- Closes the gap between the floor and the side wall of a sweeper's roller chamber, so dust stays in and the fan's air comes in low.
- Positions: height from the floor; length from the middle of the chamber.
- Side wall: flat steel, lower edge 45 mm up, with M5 screws at ±40 and ±100 mm, 54 mm up.
- A clamp bar, 16 mm high and centred on those screws, presses it to the wall.
- The chamber's front and rear walls are 248 mm apart. The front wall ends 92 mm up; below it hangs a rubber flap, 3 mm ahead of the wall's inner face.
- It passes over grit, joints and ramp edges at 1.2 m/s, along its own length.
- Must not drag on a level floor.
- Needed: 2,000 a year (two each).

Something that meets floor joints all day has to give way and spring back, so this is a strip of natural rubber, 3 mm thick. Its outline is flat and simple, and a steel-rule die cuts edges and holes in one stroke.

It is 245 mm long, which leaves 1.5 mm at the rear wall and 4.5 mm at the front flap. The lower edge hangs 3 mm above the floor: clear of a level floor, so it doesn't wear there, yet low enough that the air has to enter through a narrow gap. The top is at 62 mm, level with the clamp bar, so the whole bar grips rubber.

That leaves 43 mm of free rubber under the bar to bend over a ramp's edge. The strip travels along its own length, so litter doesn't have to pass through it, and it needs no slits. The four holes are 5.5 mm, and the corners are rounded by 2 mm.

The model, in FreeCAD:

```python
"""Side skirt, drawn flat: x runs along the chamber from its middle, y is the height above the floor."""

import FreeCAD as App
import Part
from FreeCAD import Vector

CHAMBER_Y = (-291, -43)
SKIRT_GAP = 3
SKIRT_T = 3
SKIRT_SCREW_Z = 54
SIDE_SKIRT_SCREWS = (-100, -40, 40, 100)

SIDE_SKIRT_L = CHAMBER_Y[1] - CHAMBER_Y[0] - 3
SKIRT_TOP = SKIRT_SCREW_Z + 8
t = SKIRT_T
screws = SIDE_SKIRT_SCREWS
screw_z = SKIRT_SCREW_Z

sheet = Part.makeBox(SIDE_SKIRT_L, SKIRT_TOP - SKIRT_GAP, t, Vector(-SIDE_SKIRT_L / 2, SKIRT_GAP, 0))
corners = [e for e in sheet.Edges if e.BoundBox.ZLength > t / 2]
sheet = sheet.makeFillet(2, corners)

holes = [Part.makeCylinder(5.5 / 2, 40, Vector(x, screw_z, -20)) for x in screws]
sheet = sheet.cut(holes)

result = sheet
Part.show(result)
```
